Design the seat that keeps a battery in place on the flat aluminium chassis of a wheeled robot. The pack measures 272 x 68 x 78 mm, weighs 2.5 kg and has 4 mm rounded edges.

Take the pack's centre as datum. The chassis has M5 threads at ±153 mm along the pack and ±12 mm across it. A steel strap, 44 mm wide, runs lengthwise over the pack. It holds the pack down and endways, and its feet share those four screws, on top of your piece.

What remains is to hold the pack sideways. Road bumps in a van can push it with 75 N. The pack must lift straight out once the strap is off. Dry interior, 40 a year.

A shallow channel does this with two bends. It is laser cut from 1.5 mm mild steel, bent and powder coated.

The lips stand 68.6 mm apart inside, so the pack has 0.3 mm of play on each side. Their bends have an inside radius of 1.5 mm, smaller than the pack's 4 mm edges, so the pack sits flat on the floor.

The lips end 20 mm above the chassis. With 75 N at the top edge, the bend 17 mm below sees 75 x 17 = 1,275 N mm. Over the pack's 272 mm that gives about 13 MPa. The low lips also leave most of the pack free to grip.

The channel is 326 mm long, 27 mm past the pack at each end. That carries the four 5.5 mm holes out from under the battery, where the strap's feet lie on them. The corners are rounded to 4 mm.

The part in CadQuery (millimetres):

```python
"""Battery cradle. The origin lies on the chassis, 40.5 below the pack's centre; x runs along the pack, z up."""

import cadquery as cq

CLEAR = {3: 3.4, 4: 4.5, 5: 5.5, 6: 6.6, 8: 9, 10: 10.5}  # clearance holes
BATTERY = (272, 68, 78)
CRADLE_T, CRADLE_L, CRADLE_LIP, CRADLE_HOLES = 1.5, 326, 20, (306, 24)
BATTERY_PLAY = 0.3

side = (BATTERY[1] + CRADLE_T) / 2 + BATTERY_PLAY

inside = (
    cq.Workplane("XY", origin=(0, 0, CRADLE_T))
    .box(CRADLE_L, 2 * side - CRADLE_T, CRADLE_LIP, centered=(True, True, False))
    .edges("|X and <Z")
    .fillet(CRADLE_T)
)

cradle = (
    cq.Workplane("XY")
    .box(CRADLE_L, 2 * side + CRADLE_T, CRADLE_LIP, centered=(True, True, False))
    .edges("|X and <Z")
    .fillet(2 * CRADLE_T)
    .cut(inside)
    .edges("|Y and >Z")
    .fillet(4)
    .copyWorkplane(cq.Workplane("XY"))
    .rarray(*CRADLE_HOLES, 2, 2)
    .circle(CLEAR[5] / 2)
    .cutThruAll()
)

result = cradle
```
